A swinging bracket on each side of a leg exerciser needs a stub axle that turns in a fixed block. Take the bracket's inner face as datum and measure inward. The housing's skin lies at 6.5 mm, with a hole of 17.6 mm. Two flanged plastic bushes of 12 mm bore and 9 mm length follow, with their outer flange faces at 14.1 and 34.9 mm. Beyond them a lever 5 mm thick must turn with the axle and work a limit switch. The bracket is 15 mm thick with a round end of 38 mm, and has holes for two M5 countersunk screws 23 mm apart across the axis; it must go on one way round only. It brings 530 N at right angles to the axle, in its own middle plane, and swings through about 105 degrees. The yearly need is 800.

The load hangs outside both bushes. The bracket's middle is 26 mm from the middle of the outer bush, so the axle bends with 530 × 26 = 13.8 N m. On a journal of 11.95 mm that is 82 MPa, which 303 stainless carries, and this steel turns well.

A flange of 34 mm, 5.5 mm thick, takes the two M5 threads and stops 1 mm short of the housing's skin. A third hole of 3 mm, 12 mm from the axis and square to the screws' line, is for a spring pin that lets the bracket fit one way only.

A 16 mm neck passes through the housing and ends in a shoulder against the outer bush. The last 8 mm of the journal has a flat 5 mm from the axis, which turns the lever. A DIN 471 groove just beyond the lever takes a circlip that holds everything endways.

CAD program (CadQuery, mm):

```python
"""Hip axle. z = 0 is the bracket's inner face, and inward is -z."""

import cadquery as cq

SIDE = 133  # from the machine's middle to the middle of each bracket's thickness
RUNNING = 0.05  # taken off each journal that runs in a bush
SPRING_PIN_D = 3
BRACKET_T = 15
AXLE_SCREWS = [(0, -11.5), (0, 11.5)]
AXLE_PIN = (12, 0)
AXLE_FLAT = 5
HIP_BUSH_SUNK = 0.6
AXLE_D = 12
AXLE_FLANGE_D = 34
AXLE_FLANGE_T = 5.5
AXLE_NECK_D = 16
HIP_BLOCK_Y = 91
HIP_BLOCK_W = 20
DOG_T = 5
CIRCLIPS = {8: (7.6, 0.8), 10: (9.6, 1), 12: (11.5, 1)}  # DIN 471: groove diameter, ring thickness


def turned(profile):
    """A solid about z from its outline (diameter, z), given from one end to the other."""
    points = [(0, profile[0][1]), *[(d / 2, z) for d, z in profile], (0, profile[-1][1])]
    return cq.Workplane("XZ").polyline(points).close().revolve(360, (0, 0, 0), (0, 1, 0))


def clip_groove(d, z, way_out=1):
    """Outline of a journal's DIN 471 groove that begins at z."""
    floor, t = CIRCLIPS[d]
    far = z + way_out * (t + 0.1)
    return [(d - RUNNING, z), (floor, z), (floor, far), (d - RUNNING, far)]


AXLE_FACE = SIDE - BRACKET_T / 2
DOG_FACE = HIP_BLOCK_Y + HIP_BUSH_SUNK - 1.1
AXLE_SHOULDER = HIP_BLOCK_Y + HIP_BLOCK_W - HIP_BUSH_SUNK + 1 - AXLE_FACE
AXLE_CLIP = DOG_FACE - DOG_T - 0.1 - AXLE_FACE
AXLE_FLAT_END = DOG_FACE - AXLE_FACE
HIP_AXLE = [(AXLE_FLANGE_D, 0), (AXLE_FLANGE_D, -AXLE_FLANGE_T), (AXLE_NECK_D, -AXLE_FLANGE_T), (AXLE_NECK_D, AXLE_SHOULDER), (AXLE_D - RUNNING, AXLE_SHOULDER),
            *clip_groove(AXLE_D, AXLE_CLIP, -1), (AXLE_D - RUNNING, AXLE_CLIP - 2.3), (AXLE_D - 1, AXLE_CLIP - 2.8)]

flat = cq.Workplane(origin=(0, -AXLE_FLAT - AXLE_D, AXLE_FLAT_END - 2 * DOG_T)).box(
    AXLE_D, AXLE_D, 2 * DOG_T, centered=(True, False, False)
)

axle = (
    turned(HIP_AXLE)
    .faces(">Z")
    .workplane(origin=(0, 0, 0))
    .pushPoints(AXLE_SCREWS)
    .hole(5, AXLE_FLANGE_T)
    .pushPoints([AXLE_PIN])
    .hole(SPRING_PIN_D, AXLE_FLANGE_T)
    .cut(flat)
)

result = axle
```
